In a 228 A contactor, steel plates split and cool the arc. This part is one of the two side walls that hold a stack of four plates. Datum: the middle of its slot in the contactor's deck, y along the slot, z up from the deck.
- Deck slot: 1.8 wide, 30.3 long, 2 deep.
- The cover's roof lies at z 51 and must keep the part from lifting out.
- Arc plates: 1.5 thick. Each has a tab 10 wide that goes through this wall and is spread behind it. Tabs are centred at y 3, with undersides at z 22.5, 26, 29.5 and 33.
- The arc burns beside it and hot gas passes over it. Its surface must never turn conductive.
- 12,000 a year.

An organic sheet would char beside the arc and then carry current along the char, so the wall is rigid mica, 1.5 mm thick. Laser cutting suits it because the cut edges do not char either.

The blank is 30 × 52.9 mm. It stands 2 mm deep in the deck and ends 0.1 mm under the cover's roof, so the cover traps it without any fastener.

Four slots of 10.2 × 1.7 mm take the tabs with 0.2 mm of play. At 3.5 mm pitch that leaves 1.8 mm of mica between slots, slightly more than the sheet is thick. The slots lie 3 mm off the middle, as the tabs do, so each cheek has a front and a back edge. With no features on its faces, the same cut serves both sides of the stack.

The model, in CadQuery:

```python
"""Chute cheek. Origin: the middle of its lower edge, 2 mm below the top of the deck, so each z here is 2 more than from the deck."""

import cadquery as cq

BAR_T = 5
HAIRPIN_H = 4 * BAR_T
CHEEK_L = 30
CHEEK_T = 1.5
CHEEK_SUNK = 2
ARC_T = 1.5
ARC_TAB = 10
ARC_Y = 3
ARC_FIRST = CHEEK_SUNK + HAIRPIN_H + 2.5
ARC_PITCH = 3.5
ARC_COUNT = 4
ARC_PLAY = 0.2
CHAMBER_H = 51
CHEEK_H = CHEEK_SUNK + CHAMBER_H - 0.1

slots = (
    cq.Workplane("YZ")
    .pushPoints([(ARC_Y, ARC_FIRST + k * ARC_PITCH + ARC_T / 2) for k in range(ARC_COUNT)])
    .rect(ARC_TAB + ARC_PLAY, ARC_T + ARC_PLAY)
    .extrude(CHEEK_T, both=True)
)

cheek = (
    cq.Workplane("XY")
    .box(CHEEK_T, CHEEK_L, CHEEK_H, centered=(True, True, False))
    .edges("|X")
    .fillet(0.8)
    .cut(slots)
)

result = cheek
```
